A floor sensor weighing 20 g, with an M16 barrel, a 20 mm front flange and a panel nut 24 mm across flats, has to look outward and 40° below the horizontal from a robot's deck, to find feet and steps ahead of it. The deck offers two M4 threads 16 mm apart, on a line parallel to its edge; from the middle of that line, the centre of the sensor's seat must lie 43 mm outboard and 22 mm above the deck's top. With four on each robot, 600 of these supports are needed a year, for a dry space inside the skirt where the only load is vibration.

With only 20 g to hold, what matters is the angle. One bend in a 2 mm aluminium strip sets it, and laser cutting places every hole without a tool. Bare 5052 bends well and needs no coating in a dry space.

The foot lies on the deck with two 4.5 mm holes. The leg leans outward by 40° from the vertical, so a sensor square to it looks 40° below the horizontal. Its 16.25 mm hole is 28 mm up the leg, which puts the seat where the view needs it and keeps the panel nut clear of the bend.

The strip is 32 mm wide, because the nut measures 27.7 mm over its corners. The leg runs on 16 mm past the hole's centre for the same reason. The strip's outer corners are rounded to 3 mm.

CAD program (FreeCAD, mm):

```python
"""Sensor bracket. z = 0 is the deck's top and -x points outboard; the middle of the line between the deck's two threads is at x = 24, y = 0."""

import math
import FreeCAD as App
import Part
from FreeCAD import Vector

CLEAR = {3: 3.4, 4: 4.5, 5: 5.5, 6: 6.6, 8: 9}  # clearance holes, ISO 273
STRIP_CORNER = 3
THIN = 2
FLOOR_TILT = 40
FLOOR_LENS = 28
FLOOR_LEG = 44
FLOOR_FOOT = 34
FLOOR_WIDTH = 32
FLOOR_HOLES = [(24, -8), (24, 8)]
SOCKET_D = 16
PANEL_PLAY = 0.25


def strip(line, thickness):
    """The side view of a strip that is bent up at the middle one of its line's three points, with an inside radius of one thickness."""
    start, corner, end = line
    a = (corner - start).normalize()
    b = (end - corner).normalize()
    # the normals on the outside of the bend
    n1 = Vector(a.z, 0, -a.x)
    n2 = Vector(b.z, 0, -b.x)
    mid = (n1 + n2).normalize()
    centre = corner - (n1 + n2) * (1.5 * thickness / (1 + n1.dot(n2)))
    outer, inner = 2 * thickness, thickness

    p1 = start + n1 * (thickness / 2)
    p2 = centre + n1 * outer
    p3 = centre + n2 * outer
    p4 = end + n2 * (thickness / 2)
    p5 = end - n2 * (thickness / 2)
    p6 = centre + n2 * inner
    p7 = centre + n1 * inner
    p8 = start - n1 * (thickness / 2)
    edges = [
        Part.LineSegment(p1, p2).toShape(),
        Part.Arc(p2, centre + mid * outer, p3).toShape(),
        Part.LineSegment(p3, p4).toShape(),
        Part.LineSegment(p4, p5).toShape(),
        Part.LineSegment(p5, p6).toShape(),
        Part.Arc(p6, centre + mid * inner, p7).toShape(),
        Part.LineSegment(p7, p8).toShape(),
        Part.LineSegment(p8, p1).toShape(),
    ]
    return Part.Face(Part.Wire(edges))


def bent(line, thickness, width):
    """A bent strip with rounded ends: line lies in x and z, the width along y."""
    view = strip(line, thickness)
    view.translate(Vector(0, -width / 2, 0))
    part = view.extrude(Vector(0, width, 0))
    ends = [p + Vector(0, y, 0) for p in (line[0], line[-1]) for y in (-width / 2, width / 2)]
    corners = [min(part.Edges, key=lambda e: (e.CenterOfMass - end).Length) for end in ends]
    return part.makeFillet(STRIP_CORNER, corners)


def drilled(holes, z0, z1):
    """Cylinders along z for a list of (diameter, places)."""
    return [Part.makeCylinder(d / 2, z1 - z0, Vector(x, y, z0)) for d, places in holes for x, y in places]


tilt = math.radians(FLOOR_TILT)
FLOOR_UP = Vector(-math.sin(tilt), 0, math.cos(tilt))
FLOOR_OUT = Vector(-math.cos(tilt), 0, -math.sin(tilt))
FLOOR_LINE = (FLOOR_UP * FLOOR_LEG + Vector(0, 0, THIN / 2), Vector(0, 0, THIN / 2), Vector(FLOOR_FOOT, 0, THIN / 2))
FLOOR_FACE = FLOOR_UP * FLOOR_LENS + Vector(0, 0, THIN / 2) + FLOOR_OUT * (THIN / 2)

bracket = bent(FLOOR_LINE, THIN, FLOOR_WIDTH)
socket = Part.makeCylinder((SOCKET_D + PANEL_PLAY) / 2, THIN + 2, FLOOR_FACE - FLOOR_OUT * (THIN + 1), FLOOR_OUT)
bracket = bracket.cut([socket, *drilled([(CLEAR[4], FLOOR_HOLES)], -1, THIN + 1)])

result = bracket
Part.show(result)
```
